- Main tube of an ultra-high-vacuum cross. Datum: its middle, where all port axes meet.
- Each end stands in a flange socket 153.2 mm in diameter, its floor 139.7 mm from the datum. The flange's bore is 146.0 mm.
- A pump tube, 101.6 mm outside with a 3.2 mm wall, enters from below. Two flat tips on its flanks end 56 mm from the datum.
- Three tubes, 38.1 mm outside with 3.2 mm walls, enter from above, left and right. Their tips end 72 mm from the datum.
- This part must centre the four tubes and set their reach.
- The flange sockets and the four tubes are aluminium 6061-T6. All joints get a continuous hand weld inside, 2 mm deep.
- Loads: 1 bar outside, with a factor of 3 against collapse; 2.2 kN end thrust; bending of 45 N m from the pump tube and 12.5 N m from each small tube.
- Low hydrogen release; bakes at 150 °C.
- 40 a year.

The wall must release little hydrogen and weld well, so I take drawn 6061-T6 tube, 152.4 mm outside with a 3.2 mm wall. It matches the flange's bore and the wall of the port tubes. As a plain tube it collapses at about 15 bar, which leaves margin for the openings.

The tube is sawn and faced to 279.4 mm, socket floor to socket floor. Inside each end a bevel 2 mm deep and 2.5 mm long forms half of the weld's vee. A 0.2 mm chamfer outside eases the end into its socket.

The four openings are milled square to the axis and counterbored. The outer diameters, 102.0 and 38.5 mm, centre the tubes with 0.4 mm of play. The through holes, 98.4 and 34.9 mm, leave two ledges at each opening, 56 or 72 mm from the axis. The outer 1.6 mm of each tube's wall stands on them, so the machined body sets the reach.

The model, in build123d:

```python
"""Body tube. Each opening is counterbored: its wall centres the port's tube, and its floor remains as two ledges."""

from typing import NamedTuple
from build123d import *

WALL = 3.2  # all tubes: 1/8 in, drawn seamless, the outside within 0.25; the body would buckle at about 15 bar
COPPER = 0.5
TITANIUM = 0.3  # keeps the copper from the aluminium
LIP_CHAMFER = 0.2  # where the gasket enters the recess, a hand the bore, and a tube its seat
LEDGE = WALL / 2  # width of the steps in the body's wall that a port's tube stands on
THROAT, VEE_WIDTH = 2, 5  # depth of each seal weld, and width of its groove at a flange
BEAD_HEIGHT = 1.2  # seal welds, on the vacuum side


class Port(NamedTuple):
    """A fixed, tapped CF flange to ISO 3669, and its tube."""
    name: str
    outside: float
    thick: float
    bolt_circle: float
    bolts: int
    thread: float  # metric coarse, the series
    recess: float  # centres the copper gasket
    knife: float
    tube: float
    play: float  # of the tube in its socket and opening, on the diameter, and the socket's lead-in
    steel: float  # thickness of the stainless layer
    socket: float  # depth of the tube's seat, in the aluminium only
    reach: float  # from the middle of the chamber to the face
    ripple: float  # pitch of the ripples on its seal welds
    proud: float  # height of the weld in the flange's bore
    foot: float = 0  # from the middle of the chamber to the ledges under the tube

    @property
    def bore(self):
        return round(self.tube - 2 * WALL, 1)

    @property
    def clear(self):
        """What passes the weld."""
        return self.bore - 2 * self.proud

    @property
    def bond(self):
        """From the face to the aluminium."""
        return self.steel + COPPER + TITANIUM

    @property
    def seat(self):
        """From the middle of the chamber to the tube's square end."""
        return self.reach - self.thick + self.socket


CF160 = Port("CF160", outside=203, thick=22.3, bolt_circle=181, bolts=20, thread=8, recess=171.4, knife=166.1,
             tube=152.4, play=0.8, steel=7, socket=3, reach=159, ripple=5, proud=BEAD_HEIGHT)
CF100 = Port("CF100", outside=152, thick=19.9, bolt_circle=130.3, bolts=16, thread=8, recess=120.6, knife=115.3,
             tube=101.6, play=0.4, steel=6, socket=3, reach=184, ripple=5, proud=BEAD_HEIGHT, foot=56)
CF40 = Port("CF40", outside=70, thick=12.7, bolt_circle=58.7, bolts=6, thread=6, recess=48.3, knife=41.9,
            tube=38.1, play=0.4, steel=4.5, socket=1.5, reach=176, ripple=2.8, proud=0, foot=72)  # flush, for gauge heads
WAYS = {  # each turns +z out of a port
    CF100: [Rot(0, 180, 0)],
    CF40: [Rot(0, angle, 0) for angle in (-90, 0, 90)],
    CF160: [Rot(angle, 0, 90) for angle in (90, -90)],
}
ALONG_BODY = (90, 0, -20)  # lays a cylinder along y


def weld_groove(cf):
    """The bore, with the vee that a tube's end at z = 0 and its flange form together."""
    r = cf.bore / 2
    with BuildPart() as groove:
        with BuildSketch(Plane.XZ):
            Polygon((0, 0), (r + THROAT, 0), (r, VEE_WIDTH / 2), (r, VEE_WIDTH), (0, VEE_WIDTH), align=None)
            mirror(about=Plane.XZ)
        revolve(axis=Axis.Z)
    return groove.part


with BuildPart() as body:
    Cylinder(CF160.tube / 2, 2 * CF160.seat, rotation=ALONG_BODY)
    chamfer(body.edges().filter_by(GeomType.CIRCLE), LIP_CHAMFER)
    Cylinder(CF160.bore / 2, 2 * CF160.seat, rotation=ALONG_BODY, mode=Mode.SUBTRACT)
    add([Rot(*ALONG_BODY) * Pos(0, 0, end * CF160.seat) * weld_groove(CF160) for end in (-1, 1)], mode=Mode.SUBTRACT)
    for cf in CF100, CF40:
        with Locations([way * Pos(0, 0, CF160.tube / 2) for way in WAYS[cf]]):
            CounterBoreHole(cf.tube / 2 - LEDGE, (cf.tube + cf.play) / 2, CF160.tube / 2 - cf.foot, depth=cf.tube / 2)

result = body.part
```
